A painting robot's carriage runs on a floor rail. If the control fails, it hits a pair of rubber-like buffers at the end of the bed. This part holds one buffer.

- The buffer is 80 mm across and 80 mm long, with an M12 stud 35 mm long. Its axis lies along the rail, 88 mm above the steel deck.
- The carriage, 1,200 kg at 1 m/s, brings 600 J to the pair. Take 40 mm of linear compression, so 15 kN at the peak on each buffer.
- The deck reaches 65 mm behind the buffer's seat, and 67 mm to the nearer side of its axis.
- The deck is weldable mild steel, and the joint is permanent.
- Paint mist and wet cleaning.
- 1,200 a year.

The stand has to take 15 kN at 88 mm above its foot, so it is one thick upright plate welded to the deck. Mild steel S235 welds well to the deck, and at this thickness the outline is flame-cut. Bare, it would rust in the wet cleaning, so it is painted together with the bed after welding, and the thread is kept free of paint.

The plate is 38.1 mm thick. That takes the whole 35 mm stud in a tapped through hole, so no nut is needed behind, and it stays within the 65 mm of deck. At the foot it is 110 mm wide: 15,000 x 88 / (110 x 38.1² / 6) = 50 MPa, far below the yield of 225 MPa at this thickness.

Towards the top the load's lever shrinks, so the sides taper to 80 mm, the buffer's own width. The plate is 128 mm high and so backs the buffer's face up to its upper edge. The two top corners are rounded by 10 mm.

The part in CadQuery (millimetres):

```python
"""Buffer stand, drawn lying flat: y is the height above the deck, and z runs along the rail toward the buffer. BUFFER_Z and DECK_TOP are heights above the floor."""

import cadquery as cq

DECK_SEAT = 0.5
DECK_Z = 209.5
DECK_TOP = DECK_Z + DECK_SEAT
RAIL_BUFFER, BUFFER_Z, BUFFER_STAND = (80, 80, 12, 35), 298, (110, 128, 38.1)  # diameter, height, stud and its length; a pair takes the 600 J of 1200 kg at 1 m/s

(wide, high, t), (d, _, stud, _) = BUFFER_STAND, RAIL_BUFFER

result = (
    cq.Workplane("XY")
    .polyline([(-wide / 2, 0), (wide / 2, 0), (d / 2, high), (-d / 2, high)])
    .close()
    .extrude(t)
    .edges("|Z")
    .edges(">Y")
    .fillet(10)
    .faces(">Z")
    .workplane(origin=(0, 0, t))
    .pushPoints([(0, BUFFER_Z - DECK_TOP)])
    .hole(stud)
)
```
